In a ball nut, 6.35 mm balls roll round the screw and must be lifted out of the track, carried back 25 mm along the nut and put in again, in either direction. This part is their way back. 1,200 are needed a year.

Heights are from the nut's axis:
- Two parallel holes, 8.2 mm in diameter, 51 mm apart across the nut and 25 mm along it, each end on a shoulder at height 12.5.
- Below each shoulder, a 6.9 mm passage leads to the track, whose ball circle has a 25.5 mm radius. On the screw's side the passage is open to the nut's bore, 52.5 mm in diameter. The screw's groove: right hand, lead 10 mm, radius 3.3 mm, root 22.3 mm from the axis.
- Above height 24.5, each hole widens toward the other by 6.7 mm.
- The nut's pocket floor is at 33.5.
- A clamp bar, 12 mm wide, presses on the middle of the back; its round seat is 8.2 mm wide, with its crown at 42.9.
- Nothing may pass 46.3 mm from the axis.
- The screw turns at up to 1,000 rpm, in grease.

Balls need a smooth bore in line with the nut's passages, so this is a bent tube, 8 mm outside and 6.9 mm inside. At a 16 mm bend radius the outer wall stretches by about 4 / 16 = 25 per cent. That calls for annealed mild steel, carbonitrided after bending to resist wear.

The bends start at height 23, just below the widened part of the holes; a much larger radius would foul the round part. The back's centre line is at 39, so the clamp springs it down by 0.1 mm.

Each end is milled back to leave a tongue on the screw's side, 2.4 mm wide. It reaches 4.5 mm past the shoulder into the track to lift the balls, and the nearest corner of its tip clears the screw's groove by about 0.2 mm. Opposite it, a heel 0.3 mm high stands on the shoulder, so the clamping force doesn't pass through the tongue's rounded root.

The model, in OpenSCAD:

```openscad
// Return tube.

$fn = 96;

LEAD = 10;
TURNS = 2.5;
PITCH_R = 25.5;
TUBE_D = 8;
TUBE_WALL = 0.55;
BEND_R = 16;
TUBE_RISE = TURNS * LEAD;  // each leg is centred on the track at its tangent
TUBE_BACK = 39;  // axis to the middle of the straight run
SEAT = 12.5;  // axis to the shoulder on which a leg stands
TONGUE_L = 4.5;
TONGUE_W = 2.4;
TONGUE_ROOT_R = 2;
HEEL_H = 0.3;  // a leg stands on a heel opposite its tongue, so that the tongue's root clears the shoulder
SLANT = atan2(TUBE_RISE, 2 * PITCH_R);
SIDES = 64;  // facets around the tube
BEND_STEP = 3.75;  // degrees per facet along a bend
eps = 0.01;

// Places of the tube's two legs in the pocket plane.
legs = [for (side = [1, -1]) [side * PITCH_R, -side * TUBE_RISE / 2]];

// Solid rod along the tube's centre line, with its ends at height start over the axis.
module rod(r, start) {
    bend_x = norm(legs[0]) - BEND_R;
    bend_z = TUBE_BACK - BEND_R;

    // Each ring: centre of its bend in x and z, and its angle about that centre.
    rings = concat(
        [[bend_x, start, 0]],
        [for (a = [0 : BEND_STEP : 90]) [bend_x, bend_z, a]],
        [for (a = [90 : BEND_STEP : 180]) [-bend_x, bend_z, a]],
        [[-bend_x, start, 180]]
    );
    last = len(rings) - 1;

    points = [
        for (ring = rings, i = [0 : SIDES - 1])
            let (t = 360 * i / SIDES, d = BEND_R + r * cos(t))
            [ring[0] + d * cos(ring[2]), r * sin(t), ring[1] + d * sin(ring[2])]
    ];
    skin = [
        for (k = [0 : last - 1], i = [0 : SIDES - 1])
            let (
                j = (i + 1) % SIDES,
                a = k * SIDES + i,
                b = (k + 1) * SIDES + i,
                c = (k + 1) * SIDES + j,
                d = k * SIDES + j
            )
            each [[a, b, c], [a, c, d]]
    ];
    ends = [
        [for (i = [0 : SIDES - 1]) i],
        [for (i = [SIDES - 1 : -1 : 0]) last * SIDES + i]
    ];

    rotate([0, 0, -SLANT])
        polyhedron(points = points, faces = concat(skin, ends), convexity = 4);
}

// Cuts a leg's end back to leave a pickup tongue on the screw's side.
module tongue_cut(x, y) {
    translate([x, y, SEAT + HEEL_H])
        rotate([90, 0, 90])
            linear_extrude(height = 2 * TUBE_D, center = true)
                for (side = [-1, 1])
                    translate([side * (TUBE_D + TONGUE_W) / 2, -TUBE_D / 2])
                        offset(r = TONGUE_ROOT_R)
                            square(TUBE_D - 2 * TONGUE_ROOT_R, center = true);

    translate([x + sign(x) * TUBE_D / 2, y, SEAT - TUBE_D / 2])
        cube([TUBE_D, 2 * TUBE_D, TUBE_D], center = true);
}

difference() {
    rod(TUBE_D / 2, SEAT - TONGUE_L);
    rod(TUBE_D / 2 - TUBE_WALL, SEAT - TONGUE_L - eps);
    for (leg = legs)
        tongue_cut(leg[0], leg[1]);
}
```
